At both ends of a solenoid coil, magnetic flux has to cross between an outer steel shell and a 31 mm core tube, and this part is the bridge. The shell centres it in a seat of 58.5 mm bore, a plastic bobbin bears on its inner face, and 8 mm of length is free outside that face, the outer 3 mm of it for resin; at one end of the coil only, a tower on the bobbin, 13.8 x 4.4 mm with corners of 2 mm radius and centred 23 mm from the tube's axis, stands 3 mm out and carries two contact pins that must pass. The flux is that of a steel armature 22.7 mm across, resin is moulded round the finished stack, and with four in each valve the need is 80,000 a year.

The washer must not choke the flux before the armature does. The armature's section is at most π/4 × 22.7² = 405 mm². The washer is narrowest at its bore, where 5 mm of thickness gives π × 31.3 × 5 = 492 mm².

It is mild steel S235, which conducts flux well and can be stamped from sheet at this volume, then zinc-plated. The 31.3 mm bore leaves 0.15 mm of air round the tube: enough to slide over it, and a short jump for the flux. The outside is 58.3 mm, 0.1 mm clear of the seat all round.

The tower passes through a notch 14.2 mm wide that starts 20.7 mm from the axis. A 5 mm web stays between notch and bore, so the ring round the tube is unbroken. Beside the notch there is still over 600 mm² of steel, more than at the bore. At the coil's other end the notch is not needed and fills with resin; one die then serves both ends.

CAD program (OpenSCAD, mm):

```openscad
// Flux washer.

$fn = 192;

LEAD_R = 23;
COIL_BORE = 31.3;
FLUX_D = 58.3;
FLUX_T = 5;
TOWER_L = 13.8;
TOWER_W = 4.4;
// the flux washer's notch for the tower
GAP_W = TOWER_L + 0.4;
GAP_Y = LEAD_R - TOWER_W / 2 - 0.1;
GAP_R = 2;

module ring(outside, bore) {
    difference() {
        circle(d = outside);
        circle(d = bore);
    }
}

module washer_notch() {
    translate([-GAP_W / 2, GAP_Y])
        offset(r = GAP_R)
            offset(delta = -GAP_R)
                square([GAP_W, FLUX_D / 2]);
}

module washer() {
    linear_extrude(height = FLUX_T)
        difference() {
            ring(FLUX_D, COIL_BORE);
            washer_notch();
        }
}

washer();
```
